When the plunger of a die casting machine has passed its fill ports, the shot must change from slow to fast. This part moves with the plunger and tells a proximity switch, which senses steel, when to change.

Heights are from the carrying arm's underside, with the plunger up.

- The arm is 6 mm thick and has an upright M10 thread.
- The machine frame has an 11 mm hole in line with the thread, from 10 to 50 mm up. The part must never leave it.
- The switch's middle is 190 mm up, and its side 9 mm from the thread's axis.
- The plunger moves 130 mm down, at up to 1 m/s.
- The signal must come after 17 mm, and be settable from 12 to 25 mm.
- The next obstacle is 215 mm below the arm.
- Heat from a zinc bath, oil mist, water spray.
- 120 a year.

The switch needs only a steel edge that leaves it at the right moment, and the part carries no load but its own inertia. A straight 10 mm rod is enough. It is bright S235, cut off, chamfered, threaded and zinc plated against the spray.

The rod is 245 mm long. As drawn, 200 mm stand above the arm's underside, so the tip passes the switch's middle after 10 mm. Screwed up by 7 mm, it signals at 17 mm.

For this the M10 thread is 65 mm long: 45 mm below the arm's underside and 20 mm above. With a lock nut under the arm the rod can still rise by 36 mm, more than the setting asks.

With the plunger down, the tip is still 20 mm above the frame, so the rod stays in its hole and can't catch on the way up. Its lower end then stays 40 mm clear of the obstacle below.

The part in FreeCAD (millimetres):

```python
"""Trip rod."""

import FreeCAD as App
import Part
from FreeCAD import Vector

d, length = 10, 245
z = -45
edge = 1

piece = Part.makeCylinder(d / 2, length, Vector(0, 0, z))

# Both ends are chamfered by edge.
ends = [e for e in piece.Edges if isinstance(e.Curve, Part.Circle)]
piece = piece.makeChamfer(edge, ends)

result = piece
Part.show(result)
```
